This closes one end of a sweeper's litter hopper. Positions are x forward from the tail and z up from the ground. The floor sheet's underside runs through (305, 105), (375, 231) and (699, 425); the rear sheet's outer face from (78, 546) to (14, 440). Both butt against this part's inner face and are joined to it. The rear opening, from (14, 440) to (305, 105), and the top and front edges carry push-on rubber seals that grip 7 mm of sheet. These seals need 5 mm to the deck at z 551 and to the bulkhead at x 704. Three 25 mm round bosses are attached outside at (215, 470), (600, 465) and (300, 250) and carry the hopper. Each end takes half of 50 kg of wet, salty, gritty litter. Two per machine, 600 a year.

Wet litter lies against this sheet for hours and grit would scour paint off, so I choose 304 stainless, 1.5 mm thick, laser cut and passivated after welding.

It stays flat. Flanges would stiffen it, but the seals need a plain edge to grip, and the floor and rear sheets already hold two of its sides. The outline follows their outer faces, so each seam is a corner weld reached from outside. The top edge lies at z 546 and the front at x 699, which leaves the seals their 5 mm.

There are no holes: the bosses are welded on, and nothing can leak or catch litter. With no bends or countersinks it has no hand either, so the same blank serves both ends. Half the litter, 245 N, spreads over three bosses and is a light load.

CAD program (CadQuery, mm):

```python
"""Hopper side, drawn flat: x is the brief's x, y is the brief's z (height), and the thickness runs along z."""

import cadquery as cq

WAIST_Z = 555
DECK_T = 4
DECK_Z = WAIST_Z - DECK_T
BULKHEAD_X = 704
INLET = (280, 437)
HOPPER_T = 1.5
SEAL_GAP = 5
HOPPER_FLOOR = [(305, 105), (375, 231), (BULKHEAD_X - SEAL_GAP, INLET[1] - 12)]  # 31 degrees at the least, so that grit slides out
HOPPER_BACK = [(78, DECK_Z - SEAL_GAP), (14, 440)]

result = (
    cq.Workplane("XY")
    .polyline(HOPPER_FLOOR + [(HOPPER_FLOOR[-1][0], HOPPER_BACK[0][1])] + HOPPER_BACK)
    .close()
    .extrude(HOPPER_T)
)
```
